When a tunnel drone bumps a wall sideways, its 2.4 kg battery must not slide off the end of its tray. The pack is 84 mm wide and 64 mm high, and lies 1 mm above the tray on a pad. Two M3 screws pass up to 6 mm of foot and hold this part to the tray, at x ±36 mm, 9 mm beyond the pack's end face. Between them the tray is cut away for |x| below 29 mm, and two 6 mm battery leads come down there at x 1 and 10 mm, also 9 mm beyond the pack. A 60 N push on the aircraft presses the pack on the stop with about 20 N. One per aircraft, 40 a year.

The leads take the middle, so the stop becomes two posts with 31 mm between them. Each stands on its own 6 mm thick foot, which reaches from the screw over the cut-away in the tray. The posts' faces are 1 mm short of the pack, so it drops in freely.

A post is 7 x 6 mm and 62 mm high, close to the pack's full height. With half of the 20 N at its very tip, 56 mm above the foot, bending is 10 x 56 / 34 mm³ = 16 MPa (the post's corners are rounded to 2 mm), which PA12 carries easily. A bar 3 mm thick joins the posts at mid-height, so that they share the push, and the leads still pass behind it.

Posts, feet and bar print as one piece in nylon powder, without supports or tooling.

CAD program (build123d, mm):

```python
"""Battery stop."""

from functools import cache
from build123d import *

M3_PRINT = 3.6
TRAY_POST = (36, 110)
BATTERY = (84, 202, 64)
STOP_POST_X, STOP_POST = 19, (7, 6, 62)
STAND_FOOT = 6


@cache
def make_battery_stop():
    """Two posts at the battery's right end, on the tray's two screws there; its leads come down between them.

    The origin is midway between the screws, on the tray's top; the pack's end face is 9 mm from it, toward +y.
    """
    wide, deep, high = STOP_POST
    y = TRAY_POST[1] - BATTERY[1] / 2 - 1 - deep / 2
    with BuildPart() as stop:
        with BuildSketch():
            RectangleRounded(2 * TRAY_POST[0] + 12, 2 * y + deep, 4)
            Rectangle(2 * STOP_POST_X - wide, 2 * y + deep, mode=Mode.SUBTRACT)
            with GridLocations(2 * TRAY_POST[0], 0, 2, 1):
                Circle(M3_PRINT / 2, mode=Mode.SUBTRACT)
        extrude(amount=STAND_FOOT)
        with BuildSketch():
            with Locations((STOP_POST_X, y), (-STOP_POST_X, y)):
                RectangleRounded(wide, deep, 2)
        extrude(amount=high)
        chamfer(stop.edges().group_by(Axis.Z)[-1], 1)
        with Locations((0, y, high / 2)):
            Box(2 * STOP_POST_X, deep / 2, deep)
    return stop.part


result = make_battery_stop()
```
